- Seals a plastic cable box to the flat side of a motor housing against dust and water jets, at up to about 100 °C.
- Datum: midway between the box's two screws, x along the motor, y toward the screws, mm.
- Box: rim 26 wide, x -7.5 to 9, tapering to 14 wide at x -11.5. Its wall is 1.8 thick at the rear and sides and 4 at the front, and it bends inward round each screw.
- Screws: M2.5 at y ±10.5, outside the sealed room; together they give about 400 N.
- Two hard feet on the box, 4 x 2.2, just outboard of the screws, hold its rim 0.8 off the housing.
- Kept open inside: a plug window 12.5 x 5.5 at x 2.9, and an earth terminal 6 across at x -4.3.
- One per motor, 20,000 a year.

The feet fix the gap at 0.8 mm, so the rubber can't be tightened further; its own shape must make the seal. A flat sheet of 0.8 mm would only just touch, and a thicker one would load the whole rim.

I mould a mat 0.8 mm thick, which fills the gap, with a bead 0.9 wide and 0.25 high on it. Only the bead is squeezed, from 1.05 to 0.8 mm, or 24%. An estimated 90 N does that, well within what the screws give.

The bead follows the box's room at a distance of 0.45 mm, so it lies in the middle of the 1.8 mm walls. At the screws it passes on their inner side, and water that creeps along a screw stays outside.

The mat is open over the whole room, which clears window and earth terminal. Cut-outs let the feet reach the metal. They clear each foot by 0.2 mm on three sides and run out through the mat's edge on the fourth. Closed there with the same 0.2 mm, they would end at y ±12.9 and leave a strand of rubber only 0.1 mm wide along the edge at y ±13; it would tear as the mat leaves its mould, and a loose piece could lodge under a foot. The bead lies further in, clear of both cut-outs. NBR is pressed in a mould parted at the bead's foot.

The model, in FreeCAD:

```python
"""Power gasket. Open over the window and the earth point."""

import math

import FreeCAD as App
import Part
from FreeCAD import Vector

GASKET_T = 0.8
BEAD = (0.45, 0.9, 0.25)  # from the box's room, width, height: only this is squeezed, by about 90 N in all
GASKET_HOLE = 2.8
POWER_FOOT = (-2, 2)
FOOT_W = 2.2
BOX_WALL = 1.8
GLAND_WALL = 4
POWER_OUTLINE = [(9, 13, 1.5), (-7.5, 13, 1.5), (-11.5, 7, 1.5)]
POWER_SCREW = 10.5
POWER_BOSS = 7.4  # from the middle to the screw bosses inside


def outline(points, z=0):
    """A closed outline through (x, y, corner radius)."""
    corners = [Vector(x, y, z) for x, y, _ in points]
    arcs = []
    for i, corner in enumerate(corners):
        radius = points[i][2]
        back = (corners[i - 1] - corner).normalize()
        ahead = (corners[(i + 1) % len(corners)] - corner).normalize()
        half = back.getAngle(ahead) / 2
        reach = radius / math.tan(half)
        middle = (back + ahead).normalize() * (radius / math.sin(half) - radius)
        arcs.append((corner + back * reach, corner + middle, corner + ahead * reach))
    edges = []
    for i, arc in enumerate(arcs):
        edges.append(Part.LineSegment(arcs[i - 1][2], arc[0]).toShape())
        edges.append(Part.Arc(*arc).toShape())
    return Part.Face(Part.Wire(edges))


def both_sides(points):
    return points + [(p[0], -p[1], *p[2:]) for p in points[::-1]]


POWER_SCREWS = [(0, POWER_SCREW), (0, -POWER_SCREW)]


def feet(screws, span, play=0):
    """A patch outboard of each of a box's two screws."""
    left, right = span[0] - play, span[1] + play
    patches = []
    for _, y in screws:
        middle = y * (1 + FOOT_W / 2 / abs(y))
        low, high = middle - FOOT_W / 2 - play, middle + FOOT_W / 2 + play
        patches.append(outline([(left, low, 0.3), (right, low, 0.3), (right, high, 0.3), (left, high, 0.3)]))
    return patches


def power_room():
    rear, front, half = POWER_OUTLINE[0][0] - BOX_WALL, POWER_OUTLINE[2][0] + GLAND_WALL, POWER_OUTLINE[0][1] - BOX_WALL
    side = [(rear, half, 0.8), (4.2, half, 0.8), (3.2, POWER_BOSS, 2), (-3.2, POWER_BOSS, 2), (-4.2, half, 0.8), (front + 1.5, half, 0.8), (front, POWER_BOSS, 0.8)]
    return outline(both_sides(side), GASKET_T)


def gasket(shape, room, screws, foot):
    """A flat mat with a narrow bead under the box's wall."""
    start, width, height = BEAD
    up = Vector(0, 0, GASKET_T)
    mat = outline(both_sides(shape)).extrude(up)
    for x, y in screws:
        mat = mat.cut(Part.makeCylinder(GASKET_HOLE / 2, GASKET_T, Vector(x, y, 0)))
    for patch in feet(screws, foot, 0.2):
        mat = mat.cut(patch.extrude(up))
    outer = room.makeOffset2D(start + width).extrude(Vector(0, 0, height))
    inner = room.makeOffset2D(start).extrude(Vector(0, 0, height))
    return mat.fuse(outer.cut(inner)).removeSplitter()


seal = gasket(POWER_OUTLINE, power_room(), POWER_SCREWS, POWER_FOOT)
seal = seal.cut(power_room().extrude(Vector(0, 0, -GASKET_T)))
for way in (1, -1):
    # runs the feet's cut-outs out through the edge: a strand of 0.1 would tear there
    corner = Vector(POWER_FOOT[0] - 0.2, way * POWER_OUTLINE[0][1] - 1, -1)
    seal = seal.cut(Part.makeBox(POWER_FOOT[1] - POWER_FOOT[0] + 2 * 0.2, 2, 2, corner))

result = seal.removeSplitter()
Part.show(result)
```
